Background: a stand's tall post must lift off its base for transport. This part stays on the base, and the post drops over it.

- Base: a solid steel bar with a flat top 60 mm wide. Heights are from that top.
- Post: square tube, 50 mm outside and 46 inside. Its foot stands 5 mm up and its top 1,898 mm up.
- A 16 mm cross pin goes through post and stub from front to back, 415 mm up.
- The post passes on a bending moment of 258 N m, toward the front.
- Looseness between the two may let the post's top move 5 mm at most.
- The stand is painted or coated, and no air may be trapped inside.
- Quantity: two a year.

A square tube inside a square tube keeps the post from turning without any further feature. I use 45 × 45 tube in S235, welded upright on the bar. On the 60 mm top it leaves 7.5 mm at front and back for the weld.

The 1 mm of clearance in the post is needed for coating and easy lifting, so length has to limit the rocking. At 480 mm long, 475 lies inside the post, and its top can move 1 / 475 × 1,893 = 4 mm. With 300 mm inside it would be over 6.

A 4 mm wall gives 258,000 / 7,640 = 34 MPa at the foot. The 16 mm hole goes through both walls, 65 mm below the upper end. That end stays open, so the tube needs no vent. Sawing and drilling are all it takes.

The part in build123d (millimetres):

```python
"""Stub."""

from build123d import *

X = Vector(1, 0, 0)
Y = Vector(0, 1, 0)
HANGER_Z = 1962
EYE_WAY = 40
HANGER_HOLE = 10.2
TUBE, FLAT_TUBE, STUB = 50, 30, 45  # hollow sections
TUBE_WALL, BASE_WALL, INNER_CORNER = 2, 4, 2
CASTOR_HIGH = 70
REAR_Y = 420
REAR_WIDE = 60
FRONT_Y = -600
FRONT_WIDE = 80
BASE_TOP = CASTOR_HIGH + FLAT_TUBE
SPINE_LONG = REAR_Y - FRONT_Y - (REAR_WIDE + FRONT_WIDE) / 2
STUB_LONG = 480
POST_FOOT = BASE_TOP + 5
POST_BOLT_Z = 515
SPACER_HOLE = 16
BOOM_Z, BOOM_NOSE = 1968, 40
BOOM_LONG, POST_LONG = REAR_Y - TUBE / 2 + BOOM_NOSE, BOOM_Z + TUBE / 2 + 5 - POST_FOOT
VENT = 6  # lets the air out of a tube that is welded shut
TUBES = {
    "spine tube": (TUBE, FLAT_TUBE, BASE_WALL, SPINE_LONG, [((0, -FLAT_TUBE / 2, SPINE_LONG / 2), Y, VENT, BASE_WALL)]),
    "stub": (STUB, STUB, BASE_WALL, STUB_LONG, [((0, -STUB / 2, POST_BOLT_Z - BASE_TOP), Y, SPACER_HOLE, STUB)]),
    "post": (TUBE, TUBE, TUBE_WALL, POST_LONG, [((0, -TUBE / 2, POST_BOLT_Z - POST_FOOT), Y, SPACER_HOLE, TUBE)]),
    "boom": (TUBE, TUBE, TUBE_WALL, BOOM_LONG, [((-TUBE / 2, HANGER_Z - BOOM_Z, BOOM_LONG - BOOM_NOSE), X, HANGER_HOLE, TUBE), ((0, -TUBE / 2, BOOM_LONG - BOOM_NOSE), Y, EYE_WAY, TUBE_WALL)]),
}
name = "stub"

wide, high, wall, long, holes = TUBES[name]
with BuildPart() as section:
    with BuildSketch():
        RectangleRounded(wide, high, wall + INNER_CORNER)
        RectangleRounded(wide - 2 * wall, high - 2 * wall, INNER_CORNER, mode=Mode.SUBTRACT)
    extrude(amount=long)
    for at, way, diameter, depth in holes:
        with Locations(Plane(at, z_dir=-way)):
            Hole(diameter / 2, depth + 1)

result = section.part
```
